Keep grease in and grit out: a partition is needed between a gripper's gears and its open finger slot. It is clamped between palm and gear case.

Datum is the palm's underside; x runs forward from its rear face, y from the middle. Palm and case share one outline, with corners at (0, ±29) R3, (49, −46) R20, (129, ±46) R22 and (43, 46) R20. Ahead of x = 84.2 the palm's underside is cut away for the finger slot, and only the case's rim meets the partition.
- Two gear hubs, 30 mm across, turn at (105.2, ±18.75). The fingers' undersides are 1.2 mm above the datum, the gears' tops 1.8 mm below. A ring of 1.5 mm rubber cord round each hub fills the upper gap.
- Motor screw heads at (41, 0) hang 4 mm down, within a 41 mm circle.
- M4 case screws pass at (20, ±23) and (66, −36).

It carries only the clamping and the push of the rubber rings. Outdoors; 100 a year.

Height decides this part. Fingers and gears are 3 mm apart, and the rubber ring takes 1.2 of that. A sheet of 1.21 mm leaves 0.6 mm of play over the turning gears; at 1.9 mm the gears would rub.

So it is a flat plate of 5052, laser-cut to the outline that palm and case share, which lets all three be clamped and sealed together at the edge as far forward as the finger slot. The front 45 mm has no palm above it: there the plate is sealed to the case's rim, and the rubber rings, squeezed by 0.3 mm, press it down. Even if it gave way by all of that, it would clear the gears. At 100 a year a stamping die isn't worth having.

The holes round the hubs are 30.6 mm: 0.3 mm of clearance on every side, which the rubber ring covers as it wipes the plate. Between them 6.9 mm of metal remains. A 43 mm hole lets the motor's screw heads through with 1 mm to spare, and three 4.5 mm holes pass the case screws.

CAD program (CadQuery, mm):

```python
"""Gear cover. Shuts the greased gears off from the fingers' slot; an O-ring wipes it round each gear's hub.
The palm's rear face lies at x = 366 and its underside, the plate's top, at z = -8.2."""

import math
import cadquery as cq

CLEARANCE = {2.5: 2.9, 3: 3.4, 4: 4.5, 5: 5.5, 6: 6.6, 8: 9}
PALM_BACK = 366
PALM_FRONT = 495
PALM_W = 92
PALM_SPLIT = -8.2
GRIP_MODULE = 1.25
PINION_TEETH = 18
SECTOR_TEETH = 89
FINGER_TEETH = 30
GRIP_MOTOR_X = 407
GEAR_HUB_D = 30
GEAR_COVER_T = 1.21
GEAR_COVER_HOLE = 43
CASE_TOP = PALM_SPLIT - GEAR_COVER_T
FINGER_Y = GRIP_MODULE * FINGER_TEETH / 2
SECTOR_CENTRES = GRIP_MODULE * (PINION_TEETH + SECTOR_TEETH) / 2
MESH_ANGLE = math.degrees(math.asin(FINGER_Y / SECTOR_CENTRES))
FINGER_X = GRIP_MOTOR_X + SECTOR_CENTRES * math.cos(math.radians(MESH_ANGLE))
CASE_SCREWS = [(386, -23), (386, 23), (432, -36)]
SLEEVE_D = 66

PIVOTS = [(FINGER_X, FINGER_Y), (FINGER_X, -FINGER_Y)]


def palm_outline():
    neck, half = SLEEVE_D / 2, PALM_W / 2
    return [
        (PALM_BACK, -neck + 4),
        (GRIP_MOTOR_X + 8, -half),
        (PALM_FRONT, -half),
        (PALM_FRONT, half),
        (GRIP_MOTOR_X + 2, half),
        (PALM_BACK, neck - 4),
    ]


cover = (
    cq.Workplane("XY", origin=(0, 0, CASE_TOP))
    .polyline(palm_outline())
    .close()
    .extrude(GEAR_COVER_T)
    .edges("|Z and (not (<X or >X))")
    .fillet(20)
    .edges("|Z and <X")
    .fillet(3)
    .edges("|Z and >X")
    .fillet(22)
)
cover = cover.pushPoints(PIVOTS).circle((GEAR_HUB_D + 0.6) / 2).cutThruAll()
cover = cover.pushPoints([(GRIP_MOTOR_X, 0)]).circle(GEAR_COVER_HOLE / 2).cutThruAll()
cover = cover.pushPoints(CASE_SCREWS).circle(CLEARANCE[4] / 2).cutThruAll()

result = cover
```
